The lower attachment of a rope clamp hangs from a flat aluminium tongue, 5 mm thick, with a 6.0 mm hole. The tongue ends 9.5 mm below the hole, in a round that reaches at most 10.3 mm from the hole's centre. Take the hole's centre as datum.

Two connectors of 12 mm bar must fit side by side and lie flat, parallel to the tongue. The part swings in the tongue's plane by at least 75° each way to follow the load.

The joint is a rivet: 5.9 mm thick for 10.4 mm under its head, then 4.9 mm for 2.6 mm. Head 9.2 mm, spun tail 7.4 mm. It should be fast in this part and turn in the tongue.

Loads: 1.4 kN in use with a factor of 1.5 on yield, and 4 kN once without breaking. Nothing may reach more than 45 mm below the hole. Wet use, 8,000 a year.

Connectors lie flat only if the ring stands across the tongue, so the piece is a ring with a fork turned 90° to it. The opening is 25 × 17 mm: two 12 mm bars leave 1 mm.

I forge it in 6061-T6, parted in the ring's plane with 3° of draft and round edges for the connectors. The fork's slot is milled 5.4 mm wide and ends 10.8 mm below the hole, clear of the tongue. Round seats bring the fork to 13 mm under the rivet's head and tail, and the bore steps from 6 to 5 mm in the far cheek to take the rivet's shoulder.

The ring is 7 mm thick, and its lower bar 9.2 mm deep. At 4 kN on the middle, the rounded bar sees about 215 MPa with its ends held rigid and 430 if they could turn. Yield is 276, so it may take a small set. At 1.4 kN that is 150 MPa at most, a factor of 1.8.

CAD program (CadQuery, mm):

```python
"""Eye."""

import cadquery as cq

SHEET = 5  # thickness of the tongue
EYE_RIVET_D = 6
SHOULDER_IN = 1.2  # a rivet's shoulder lies so deep in the far wall, clear of the shear plane
EYE_LENGTH = 41.2
EYE_BOSS = 12
EYE_RING = 7
EYE_EDGE = 2.2
EYE_DRAFT = 3
FORK_W, RING_W = 15, 44
EYE_HALF = [(9, FORK_W / 2, 0), (-5.5, FORK_W / 2, 6), (-13, RING_W / 2, 12), (-EYE_LENGTH, RING_W / 2, 18)]
EYE_TAPER = (-7.5, -19.5, 20)  # from, to, blend radius
OPENING, OPENING_Y = (25, 17), -23.5  # takes two connectors
SLOT_W, SLOT_Y = SHEET + 0.4, -10.8
SEAT_D, SEAT_Z = 10.5, 6.5
EYE_TAIL_HOLE = 5  # in the far cheek of the fork


def outline(corners):
    points = [c[:2] for c in corners]
    sketch = cq.Sketch().polygon(points + points[:1])
    for x, y, r in corners:
        if r:
            sketch = sketch.vertices(cq.selectors.NearestToPointSelector((x, y, 0))).fillet(r).reset()
    return sketch


def eye_forging():
    start, end, blend = EYE_TAPER
    opening = (
        cq.Workplane("YZ", origin=(0, OPENING_Y, 0))
        .slot2D(*OPENING, 90)
        .extrude(EYE_BOSS / 2 + 1, taper=-EYE_DRAFT)
    )
    profile = (
        cq.Workplane("XY")
        .placeSketch(outline([(-1, EYE_BOSS / 2, 0), (-1, -50, 0), (EYE_RING / 2, -50, 0), (EYE_RING / 2, end, blend), (EYE_BOSS / 2, start, blend), (EYE_BOSS / 2, EYE_BOSS / 2, EYE_BOSS / 2)]))
        .extrude(RING_W, both=True)
    )
    half = (
        cq.Workplane("YZ")
        .placeSketch(outline(EYE_HALF + [(y, -z, r) for y, z, r in EYE_HALF[::-1]]))
        .extrude(EYE_BOSS / 2 + 1, taper=EYE_DRAFT)
        .cut(opening)
        .intersect(profile)
    )
    flank = [e for f in half.faces().vals() if abs(f.normalAt().z) < 0.001 and f.normalAt().x > 0.3 for e in f.Edges()]
    rim = [e for e in flank if sum(e.isSame(other) for other in flank) == 1 and e.Center().x > 0.1]
    return half.newObject(rim).fillet(EYE_EDGE).mirror("YZ", union=True)


slot = cq.Workplane("XY", origin=(0, SLOT_Y, 0)).box(2 * EYE_BOSS, 30, SLOT_W, centered=(True, False, True))
tail_hole = cq.Workplane("XY").circle(EYE_TAIL_HOLE / 2).extrude(FORK_W, both=True)
rivet_hole = (
    cq.Workplane("XY", origin=(0, 0, -SLOT_W / 2 - SHOULDER_IN))
    .circle(EYE_RIVET_D / 2)
    .extrude(FORK_W)
)
seat = cq.Workplane("XY", origin=(0, 0, SEAT_Z)).circle(SEAT_D / 2).extrude(2)

eye = (
    eye_forging()
    .cut(slot)
    .cut(tail_hole)
    .cut(rivet_hole)
    .cut(seat)
    .cut(seat.mirror("XY"))
)

result = eye
```
